A sheet-steel housing along one flank of a guided vehicle needs its roof, covering 2,000 mm of length and the strip from 358 to 560 mm off the vehicle's centreline. Measured from mid-length and that centreline, it holds three upward-looking photocells with M22 barrels at -370, 0 and 370, 390 mm out; clears a charging recess 480 mm long that reaches in to 510 mm; and clears a lamp niche 64 mm square at both outer corners. Under it, about 489 mm out, are lifting eyes at ±760, plugs at ±718 and fixing screws at ±810 and ±855 that must be reached by hand, at each end through one screwed lid of 256 x 122 mm, centred at ±800 and 489 mm, with M5 screws 236 x 102 mm apart. The walls below are welded to it, and 40 are needed a year.

Since walls are welded to every long edge, the roof needs no flanges of its own. It stays a flat laser-cut sheet, 2,000 x 202 mm in 2 mm DC01, which matches thin walls for welding.

Each access opening is 206 x 82 mm with 10 mm corners. That admits a hand and leaves 25 mm of lid overlap lengthwise and 20 mm across, where the screws sit. A 2 mm sheet is too thin for a good M5 thread, so the four holes round each opening are 6.4 mm, for press-in nuts.

The photocells get standard 22.5 mm panel holes. The recess and both niches are plain notches cut to the sizes given, and the niches remove the outer corners, so no radius is needed there.

Every hole in the roof is either filled by a photocell or covered by a lid. There are no others, since even a 7 mm hole left open would let drips and dirt into the housing.

The part in CadQuery (millimetres):

```python
"""Far top."""

import cadquery as cq

PANEL_HOLE = 22.5
CLINCH_HOLE = {4: 5.4, 5: 6.4, 6: 8.7}
SKIN = 2
X_END = 1000
Y_SIDE = 560
HOUSING_IN = 358
NICHE = 64
HATCH_X, HATCH_Y, HATCH_L, HATCH_W, HATCH_RIM = 800, 489, 256, 122, 10
RECESS_L, RECESS_DEPTH = 480, 50
SENSOR_PITCH = 370
SENSOR_Y = 390


def corners(length, width):
    return [(x * length / 2, y * width / 2) for x in (-1, 1) for y in (-1, 1)]


HATCHES = [(-HATCH_X, HATCH_Y), (HATCH_X, HATCH_Y)]
HATCH_SCREWS = corners(HATCH_L - 2 * HATCH_RIM, HATCH_W - 2 * HATCH_RIM)
SENSOR_X = (-SENSOR_PITCH, 0, SENSOR_PITCH)

hatch_openings = (
    cq.Workplane("XY")
    .pushPoints(HATCHES)
    .rect(HATCH_L - 5 * HATCH_RIM, HATCH_W - 4 * HATCH_RIM)
    .extrude(SKIN)
    .edges("|Z")
    .fillet(HATCH_RIM)
)

result = (
    cq.Workplane("XY")
    .box(2 * X_END, Y_SIDE - HOUSING_IN, SKIN, centered=False)
    .translate((-X_END, HOUSING_IN, 0))
    .cut(hatch_openings)
    .faces(">Z")
    .workplane(origin=(0, 0, 0))
    # niches at the two outer corners
    .pushPoints([(-X_END, Y_SIDE), (X_END, Y_SIDE)])
    .rect(2 * NICHE, 2 * NICHE)
    .cutBlind(-SKIN)
    # recess in the outer edge
    .pushPoints([(0, Y_SIDE)])
    .rect(RECESS_L, 2 * RECESS_DEPTH)
    .cutBlind(-SKIN)
    .pushPoints([(hx + x, hy + y) for hx, hy in HATCHES for x, y in HATCH_SCREWS])
    .hole(CLINCH_HOLE[5])
    .pushPoints([(x, SENSOR_Y) for x in SENSOR_X])
    .hole(PANEL_HOLE)
)
```
